An upright frame near the stern of a formed ABS survey boat ties hull and deck together and carries the power switchgear; 100 a year. Heights are in mm above the keel's inner face, offsets from the centreline. The hull inside is 385 wide near the bottom and 454 at the deck joint, 247 up; the deck's underside is 292 up and about 355 wide there. Two stringers, 8 thick and 137 out, run through, their tops 87 up. A panel of 200 × 196, about 1.2 kg with its gear, takes four M5 screws, 10 to each side at heights 93 and 271, which thread into two tapped plates of 36 × 16 glued to the frame's aft face. Cable bundles pass in 50 mm grommets 150 out and 182 up, and the motor leads 50 up, one set 15 to port and the other 47 to starboard. A hand must reach nuts at the stern from ahead, and bilge water must drain past.

The frame is flat and gets glued to ABS on every side, so I laser-cut it from 3 mm ABS sheet: it bonds well and expands with the shells. The outline follows the inside of hull and deck, drawn in for adhesive by about 0.15 mm along the hull, but by only 0.03 mm under the flat of the deck. Try the deck on dry, and file the frame's top edge wherever it keeps the deck joint from closing.

Two windows do most of the work. The upper one, 220 × 150 mm, lets a hand through to the stern's nuts once the panel is off. It ends 14 mm short of the panel's screws, so these hold in full sheet. The lower one, 200 × 44 mm, passes the motor leads.

Slots of 8.3 mm, open at the bottom, let the frame drop over the stringers from above. Round notches of 10 mm radius at the keel and 160 mm out drain the bilge. Notches of 12 mm radius clear the deck joint, where the shells' flanges curve away.

The model, in build123d:

```python
"""Aft bulkhead; x is across the boat to starboard, y up with the keel's inner face at y = 93, and z aft from the face that takes the panel."""

import math
from functools import cache
from build123d import *

LENGTH, SEAM_Z, DECK_Z, KEEL_Z, CHINE_Z = 1800, 340, 388, 90, 108
SHELL = 3
SHELL_INSET = 22
CHINE_R = 9
CREASE_R = 8
RAIL_RUNS = ((75, 38, 0), (850, 10, 0), (1690, 0, 0))  # from the stem: radius, heading at its end, straight after it
BILGE_RUNS, BILGE_NOSE, BILGE_STERN, BILGE_Z = ((24, 26, 0), (1500, 12, 0), (2300, 0, 0)), 66, 1772, 80
BEVEL_RUNS, BEVEL_NOSE, BEVEL_SLOPE = ((20, 40, 0), (620, 5, 200), (700, 0, 0)), 125, 0.4
TUMBLEHOME, STERN_SLOPE = 0.6, 0.85
SHEER = ((0, 348), (100, 367), (300, 380), (700, DECK_Z), (LENGTH, DECK_Z))
BOTTOM_STEP = 80
BOTTOM = [  # keel height, chine height, half width of the keel flat, inner edge of the spray strake
    (330, 334, 3, 30), (241, 268, 3, 44), (177, 229, 4, 66), (142, 198, 6, 86), (125, 176, 10, 102), (115, 158, 17, 112), (108, 144, 26, 118),
    (103, 133, 38, 122), (99, 124, 52, 125), (95, 116, 66, 127), (92, 111, 80, 128), (KEEL_Z, CHINE_Z, 91, 129), (KEEL_Z, CHINE_Z, 94, 129)]
PAIR = 20
BULKHEAD_X, BULKHEAD_T, WAY_Y, WAY_Z, WAY_D = (430, 880, 1540), 3, 150, 275, 50
LIMBER_R, LIMBER_Y, SEAM_NOTCH_R = 10, 160, 12
STRINGER_Y = 137
STRINGER_T = 8
STRINGER_TOP = 180
GLUE = 0.15
BOW_WINDOW, FRAME_WINDOWS = (200, 80, 320), ((220, 150, 275), (200, 44, 143))  # wide, high, height of the middle; a hand reaches the fittings' nuts through them
PANEL_SCREW_UP = 89
SIDES = (-1, 1)  # port, starboard


def sin(degrees):
    return math.sin(math.radians(degrees))


def cos(degrees):
    return math.cos(math.radians(degrees))


def swing(nose, runs, inset=0):
    """Tangent arcs and straights from a stem on the x axis: three points for an arc, two for a straight."""
    x, y, a, out = nose + inset, 0, 90, []
    for radius, b, straight in runs:
        r = radius - inset
        out.append([(x + r * (sin(a) - sin(t)), y + r * (cos(t) - cos(a))) for t in (a, (a + b) / 2, b)])
        (x, y), a = out[-1][-1], b
        if straight:
            out.append([(x, y), (x + straight * cos(b), y + straight * sin(b))])
            x, y = out[-1][-1]
    return out


def plan(inset, z=0, nose=0, runs=RAIL_RUNS, stern=None, corner=32):
    """A boat-shaped outline at height z."""
    stem, *sides = swing(nose, runs, inset)
    (x, y), end, r = sides[-1][-1], stern or LENGTH - inset, max(corner - inset, 5)
    with BuildSketch() as outline:
        with BuildLine():
            ThreePointArc((stem[2][0], -stem[2][1]), stem[0], stem[2])
            for s in SIDES:
                for run in sides:
                    (ThreePointArc if len(run) == 3 else Line)(*[(u, s * v) for u, v in run])
                Line((x, s * y), (end - r, s * y))
                RadiusArc((end - r, s * y), (end, s * (y - r)), s * r)
            Line((end, y - r), (end, r - y))
        make_face()
    return Pos(0, 0, z) * upward(outline.face())


def upward(face):
    return face if face.normal_at().Z > 0 else -face


def creases(solid, least=8):
    """The edges at which two faces meet at an angle."""
    sides = {}
    for face in solid.faces():
        for edge in face.edges():
            sides.setdefault(edge, []).append(face)
    return [e for e, f in sides.items() if len(f) == 2 and f[0].normal_at(e @ 0.5).get_angle(f[1].normal_at(e @ 0.5)) > least]


def seat(origin, normal, along):
    return Plane(origin, along, normal).location


HALF_BEAM = swing(0, RAIL_RUNS)[-1][-1][1]
FLARE = (HALF_BEAM - SHELL_INSET - swing(0, BILGE_RUNS)[-1][-1][1]) / (SEAM_Z - BILGE_Z)


def pairs(places):
    return [p * Pos(s * PAIR / 2, 0, 0) for p in places for s in SIDES]


def bottom_section(x, keel, chine, flat, strake):
    bend = 0.35 * (strake - flat)
    with BuildLine(Plane.YZ.offset(x)) as line:
        Line((-flat, keel), (flat, keel))
        for s in SIDES:
            Bezier((s * flat, keel), (s * (flat + bend), keel), (s * (strake - bend), chine), (s * strake, chine))
            Polyline((s * strake, chine), (s * 300, chine), (s * 300, 400))
        Line((300, 400), (-300, 400))
    return Wire(line.edges())


@cache
def hull_body(wall):
    """Flared topsides on a V bottom with spray strakes; with a wall, the room inside."""
    rows, sections = BOTTOM + BOTTOM[-1:] * 11, []
    for k, (keel, chine, flat, strake) in enumerate(rows):
        fore, aft = max(k - 1, 0), min(k + 1, len(rows) - 1)
        lift = [wall * math.hypot(1, (rows[aft][i] - rows[fore][i]) / (aft - fore) / BOTTOM_STEP) for i in (0, 1)]
        shift = wall * math.tan(math.atan(1.3 * (chine - keel) / (strake - flat)) / 2)
        sections.append(bottom_section(k * BOTTOM_STEP, keel + lift[0], chine + lift[1], flat - 0.7 * shift, strake - shift))
    skin = wall * math.hypot(1, FLARE)
    with BuildPart() as body:
        loft([plan(skin, BILGE_Z, BILGE_NOSE, BILGE_RUNS, BILGE_STERN - skin, 14), plan(SHELL_INSET + skin, SEAM_Z, corner=SHELL_INSET + 14)], ruled=True)
        add(Solid.make_loft(sections), mode=Mode.INTERSECT)
        fillet([e for e in creases(body.solid()) if e.center().Z < SEAM_Z - 1], CHINE_R - wall)
    return body.solid()


@cache
def deck_body(wall, drawn=0):
    """Sides that lean in, a bevel, a crown that falls to the bow, and a sloping stern."""
    def ring(z):
        rise = z - SEAM_Z - SHELL
        inset = SHELL_INSET + TUMBLEHOME * rise
        return plan(inset + wall * math.hypot(1, TUMBLEHOME), z, stern=LENGTH - SHELL_INSET - STERN_SLOPE * rise - wall * math.hypot(1, STERN_SLOPE), corner=max(50, inset + 12))
    drop = wall * math.hypot(1, BEVEL_SLOPE)
    with BuildPart() as body:
        loft([ring(SEAM_Z - 5), ring(DECK_Z + 2)], ruled=True)
        loft([plan(rise / BEVEL_SLOPE, DECK_Z + rise - drop, BEVEL_NOSE, BEVEL_RUNS, 2 * LENGTH) for rise in (-60, 4)], ruled=True, mode=Mode.INTERSECT)
        with BuildSketch(Plane.XZ):
            with BuildLine():
                FilletPolyline(*[(x, z - wall) for x, z in SHEER], radius=300)
                Polyline((LENGTH, DECK_Z - wall), (LENGTH, 300), (0, 300), (0, SHEER[0][1] - wall))
            make_face()
        extrude(amount=300, both=True, mode=Mode.INTERSECT)
        fillet([e for e in creases(body.solid()) if e.center().Z > SEAM_Z], CREASE_R - wall - drawn)
    return body.solid()


def turned(*profile):
    """A body of revolution about z through (radius, z); a third number is the radius of the arc that arrives there."""
    with BuildPart() as body:
        with BuildSketch(Plane.XZ):
            with BuildLine():
                for a, b in zip(profile, profile[1:] + profile[:1]):
                    RadiusArc(a[:2], b[:2], b[2]) if len(b) == 3 else Line(a[:2], b)
            make_face()
        revolve(axis=Axis.Z)
    return body.part


def ring(bore, outside, high):
    return turned((bore / 2, 0), (outside / 2, 0), (outside / 2, high), (bore / 2, high))


PANEL_SEAT = seat((BULKHEAD_X[2], 0, FRAME_WINDOWS[0][2]), (-1, 0, 0), (0, -1, 0))  # over the aft bulkhead's window; x to port, y up
PANEL_HOLES = [Pos(0, s * PANEL_SCREW_UP, 0) for s in SIDES]
PANEL_FIXINGS = [PANEL_SEAT * p for p in PANEL_HOLES]


def room_section(body, plane):
    """Where the plane cuts the body, laid flat."""
    cut = plane.to_local_coords(body.intersect(Face.make_rect(4 * LENGTH, LENGTH, plane)).faces()[0])
    conics = (GeomType.HYPERBOLA, GeomType.PARABOLA)
    return Face(Wire([Edge.make_spline([e @ (k / 8) for k in range(9)]) if e.geom_type in conics else e for e in cut.edges()]))


x = BULKHEAD_X[2]

station = Plane.YZ.offset(x)
low, high = (upward(room_section(body, station)) for body in (hull_body(SHELL), deck_body(SHELL)))
half = low.bounding_box().max.X
with BuildPart() as wall:
    with BuildSketch() as outline:
        add([low, high])
        scale(by=1 - GLUE / half, about=(0, SEAM_Z, 0))
        with Locations([(s * half, SEAM_Z) for s in SIDES]):
            Circle(SEAM_NOTCH_R, mode=Mode.SUBTRACT)
        for wide, high, z in [BOW_WINDOW] if x == BULKHEAD_X[0] else FRAME_WINDOWS:
            with Locations((0, z)):
                RectangleRounded(wide, high, 20, mode=Mode.SUBTRACT)
        if x == BULKHEAD_X[2]:
            with Locations([(p.position.Y, p.position.Z) for p in pairs(PANEL_FIXINGS)]):
                Circle(2.75, mode=Mode.SUBTRACT)
        if x != BULKHEAD_X[0]:
            with Locations([(s * WAY_Y, WAY_Z) for s in SIDES]):
                Circle(WAY_D / 2, mode=Mode.SUBTRACT)
            with Locations([(s * STRINGER_Y, STRINGER_TOP - 100) for s in SIDES]):
                Rectangle(STRINGER_T + 2 * GLUE, 2 * (100 + GLUE), mode=Mode.SUBTRACT)
            with Locations((0, KEEL_Z + SHELL), *[(s * LIMBER_Y, CHINE_Z + SHELL) for s in SIDES]):
                Circle(LIMBER_R, mode=Mode.SUBTRACT)
    extrude(outline.faces(), BULKHEAD_T, (0, 0, 1))

result = wall.part
```
